The cooling fan at the back of an electric motor needs a cover that keeps fingers out and turns the air forward along the housing. Positions are from the motor's axis and, rearward, from the housing's rear rim.

- Fan: 96 mm across, from 26 to 48 mm. It draws air from behind.
- Housing fins: crowned tips, 58.5 mm from the axis at mid-flank.
- Supports: three arms, on top and at both sides, with M4 threads 8 mm behind the rim. Their seats lie 59.5 mm from the axis and lean inward by 2° toward the rear.
- Air openings: 8 mm or less.
- Machine base: a flat surface 63 mm from the axis. It may lie below the motor or, in a low mounting, against one flank. Cover and fixings must clear it.
- Length: up to 87 mm behind the rim.
- Surroundings: damp, dusty rooms, up to 40 °C.
- Quantity: 20,000 a year.

The tightest limit is the low mounting, where a side screw faces the base. From its seat at 59.5 mm, a 0.8 mm wall and a 2.2 mm button head reach 62.5 mm, inside the 63 mm allowed. A 2 mm plastic wall would reach 63.7 mm and foul the base. I therefore deep draw the cowl from 0.8 mm DC01 steel and paint it against damp.

The sides follow the crown of the fins. At the rim their inner face is 59.7 mm from the axis, 1.2 mm outside the flanks' fin tips, so the air is directed into the channels between fins. The walls taper by 2°, which matches the lean of the seats. Four flutes run along the corners, and the rear closes in a cone. The cowl clears the fan by more than 6 mm all round.

The grille has 89 square holes of 6 mm, about 31 cm² of opening, with 2 mm webs between. They are pierced after drawing, because drawing could pull them out of shape.

The model, in build123d:

```python
"""Cowl. Its z runs rearward along the motor's axis from its open edge, 1 mm behind the housing's rear rim; y is up.

Names in _X are stations along the shaft, where the housing's rear rim is at 130.
"""

from functools import cache
from math import radians, sin, tan
from build123d import *

CLEAR = {3: 3.4, 4: 4.5, 5: 5.5}
CROWN_R = 160
COWL_X, COWL_L, COWL_REACH, COWL_DRAFT = 131, 60, 60.5, 2
COWL_T = 0.8
FLUTE_FLOOR, FLUTE_ANGLE, FLUTE_R, LOBE_R = 54, 96, 7, 5.5
COWL_END_R = 50
COWL_CONE = 32
COWL_SCREW_X = 138
COWL_SCREWS = (0, 90, 180)
GRILLE_HOLE, GRILLE_PITCH, GRILLE_R = 6, 8, 42


def turned(*profile, rounds=()):
    """A solid of revolution about z from (r, z) corners; rounds are (corner, radius)."""
    with BuildPart() as part:
        with BuildSketch(Plane.XZ) as half:
            Polygon(*profile, align=None)
            for corner, radius in rounds:
                fillet(half.vertices().sort_by_distance((*profile[corner], 0))[0], radius)
        revolve(axis=Axis.Z)
    return part.part


def barrel(reach, crown=CROWN_R):
    """A square with crowned sides: the outline of the fin tips and of the cowl."""
    with BuildSketch() as outline:
        Rectangle(3 * reach, 3 * reach)
        for place in PolarLocations(crown - reach, 4).local_locations:
            with Locations(place):
                Circle(crown, mode=Mode.INTERSECT)
    return outline.sketch


def cowl_screws(x):
    """Where the cowl's screws pass its inside, at both sides and on top, for a piece with its origin at station x."""
    r = COWL_REACH - COWL_T - (COWL_SCREW_X - COWL_X) * tan(radians(COWL_DRAFT))
    return [Plane(Rot(Z=angle) * Pos(r, 0, COWL_SCREW_X - x) * Rot(Y=90 - COWL_DRAFT)) for angle in COWL_SCREWS]


@cache
def cowl_form(inset):
    """The cowl's solid outside, or what lies inset within it: a fluted barrel that closes in a cone."""
    with BuildPart() as form:
        with BuildSketch():
            add(barrel(COWL_REACH - inset, CROWN_R - inset))
            half = radians(FLUTE_ANGLE / 2)
            with PolarLocations(FLUTE_FLOOR - inset / sin(half), 4, start_angle=45):
                Polygon((0, 0), (30, -30 * tan(half)), (30, 30 * tan(half)), align=None, mode=Mode.SUBTRACT)
        extrude(amount=COWL_L + 1)
        fillet(form.edges().filter_by(Axis.Z).sort_by_distance((0, 0, 0))[4:], LOBE_R - inset)
        fillet(form.edges().filter_by(Axis.Z).sort_by_distance((0, 0, 0))[:4], FLUTE_R + inset)
        draft(form.faces() - form.faces().filter_by(Plane.XY), Plane.XY, COWL_DRAFT)
        r, z = COWL_END_R - inset * tan(radians(45 - COWL_CONE / 2)), COWL_L - inset
        add(turned((0, 0), (r + z * tan(radians(COWL_CONE)), 0), (r, z), (0, z), rounds=[(2, 5 - inset)]), mode=Mode.INTERSECT)
        fillet([e for e in form.edges() if e.bounding_box().min.Z > 1 and e.geom_type not in (GeomType.LINE, GeomType.CIRCLE)], 3.5 - inset)
    return form.part


GRILLE = [(p.position.X, p.position.Y) for p in GridLocations(GRILLE_PITCH, GRILLE_PITCH, 11, 11) if p.position.length < GRILLE_R]

with BuildPart() as cowl:
    add(cowl_form(0))
    add(cowl_form(COWL_T), mode=Mode.SUBTRACT)
    with BuildSketch(Plane.XY.offset(COWL_L)):
        with Locations(GRILLE):
            RectangleRounded(GRILLE_HOLE, GRILLE_HOLE, 1)
    extrude(amount=-2 * COWL_T, mode=Mode.SUBTRACT)
    with Locations(cowl_screws(COWL_X)):
        Cylinder(CLEAR[4] / 2, 4, mode=Mode.SUBTRACT)

result = cowl.part
```
